The rear wheels of a small motorised toy roll free, and their hard plastic hubs need a tyre each. The hub is 7 mm wide. Its seat is 38 mm in diameter, tapering by about 0.2 mm toward the outer face. At the inner face it has a flange 40 mm across and 1.2 mm wide.

The axle must stand 23.5 mm above the floor, because the height of the legs is set to that. A turning gear runs 2 mm inside the hub's inner face, so nothing may bulge that way.

The tyre is put on at the factory, without glue, and must not creep or come off in play. It rolls quietly on wood, tile and short carpet. The worst load is 50 N, when a child leans on one side of the toy. Yearly need: 100,000.

Glue is ruled out, so the tyre must hold by its own stretch. Its bore is moulded at 36.8 mm at the outer face, where the seat has tapered to 37.8 mm, a stretch of 1.0 / 36.8 = 2.7 %. That grips and still goes on by hand. A step 40.4 mm across and 1.2 mm deep takes the hub's flange, which stops the tyre from walking inward to the gear.

The outside is moulded at 46.2 mm, because the stretch on the hub adds about 0.4 mm all round. On the hub it measures 46.2 + 2 × 0.4 = 47 mm, which gives the 23.5 mm axle height. Moulded at 47 mm, the tyre would lift the axle to 23.9 mm, 0.4 mm too high. The width is 6.85 mm, just inside the hub's 7 mm.

I chose TPE, which is soft enough to roll quietly and is injection moulded on ordinary presses without curing. About 4.6 mm of it between hub and floor cushions the load.

The tread is 96 grooves, 0.7 mm wide and 0.5 mm deep. They run straight across, so the tyre draws out of its mould along the axle without slides. Shoulders rounded to 0.8 mm keep the edges from catching on carpet.

CAD program (build123d, mm):

```python
"""Tyre."""

from math import radians, tan
from build123d import *

LEAD_IN = 0.3
DRAFT = 1.0
TYRE_D, TYRE_WIDE, TYRE_SHOULDER = 46.2, 7.0, 0.8  # TYRE_D is as moulded; it grows to 47 on the hub
TREADS, TREAD_GAP, TREAD_DEEP = 96, 0.7, 0.5
TYRE_STRETCH = 1.2  # the bore's narrow end is this much under HUB_D; the hub itself has tapered to 37.8 there
HUB_D = 38.0
HUB_FLANGE_D = 40.0
HUB_FLANGE = 1.2
FLOAT = 0.2


def lean(high, draft=DRAFT):
    return high * tan(radians(draft))


r, seat, wide = TYRE_D / 2, (HUB_D - TYRE_STRETCH) / 2, TYRE_WIDE - LEAD_IN / 2
with BuildPart() as tyre:
    with BuildSketch(Plane.XZ) as section:
        Polygon((HUB_FLANGE_D / 2 + FLOAT, 0), (r, 0), (r, wide), (seat, wide), (seat + lean(wide), HUB_FLANGE), (HUB_FLANGE_D / 2 + FLOAT, HUB_FLANGE), align=None)
        fillet(section.vertices().group_by(Axis.X)[-1], TYRE_SHOULDER)
    revolve(axis=Axis.Z)
    with BuildSketch():
        with PolarLocations(r, TREADS, start_angle=180 / TREADS):
            Rectangle(2 * TREAD_DEEP, TREAD_GAP)
    extrude(amount=wide, mode=Mode.SUBTRACT)

result = tyre.part
```
